Please design the piece that takes current from the last solar cell of a column to the ribbon linking it with the next column.

The datum is the middle of the cell's outer edge, with distances measured inward over its back. The cell is 125 mm wide and has three solder pads, at 0 and ±38 mm, reaching from the edge to 6 mm in. The ribbon is 12 mm wide, runs parallel to the edge with its middle 26 mm in, and ends 40 mm to one side of the datum. From 6 mm inward an insulating film, 0.15 mm thick, covers the cell. Nothing live may pass the cell's edge, because the panel's edge is close and the system runs at 1000 V.

Film, this part and the 0.15 mm ribbon share a 0.6 mm layer of hot-melt film. The current is 5.9 A. Between -40 and +85 °C the silicon cell grows far less than metals do, and the solder must survive that for 20 years. Yearly need: 120,000.

Three pads and one ribbon suggest a flat comb. It is stamped from 0.15 mm copper, for conductivity, and tinned for soldering. With film and ribbon it stacks to 0.45 mm, inside the 0.6 mm layer.

Three tabs, each 4 mm wide, start flush with the cell's edge and run inward at 38 mm pitch. Together they have 3 x 4 x 0.15 = 1.8 mm², so 5.9 A gives 3.3 A/mm². They end on a spine 80 mm long and 4 mm wide, centred 26 mm in. The spine lies wholly under the ribbon, which is soldered to it and shares its current.

Over the temperature range, the spine and the cell differ by 38 mm x 14.4 x 10⁻⁶/K x 125 K = 0.07 mm at each outer tab. Between the pads and the ribbon, 14 mm of each tab is unsoldered and can flex sideways. A spine right beside the pads would put that movement into the solder.

The model, in OpenSCAD:

```openscad
// End connector.

$fn = 96;

FOIL_T = 0.15;
PAD_PITCH = 38;
TAB_W = 4;
LINK_IN = 26;
COMB_L = 2 * PAD_PITCH + TAB_W;

// Three tabs from the last cell's pads inward to a spine under the ribbon; their free length takes up heat strain.
module comb_outline(reach) {
    translate([0, reach])
        square([COMB_L, TAB_W], center = true);
    for (i = [-1:1])
        translate([i * PAD_PITCH - TAB_W / 2, 0])
            square([TAB_W, reach]);
}

linear_extrude(height = FOIL_T)
    comb_outline(LINK_IN);
```
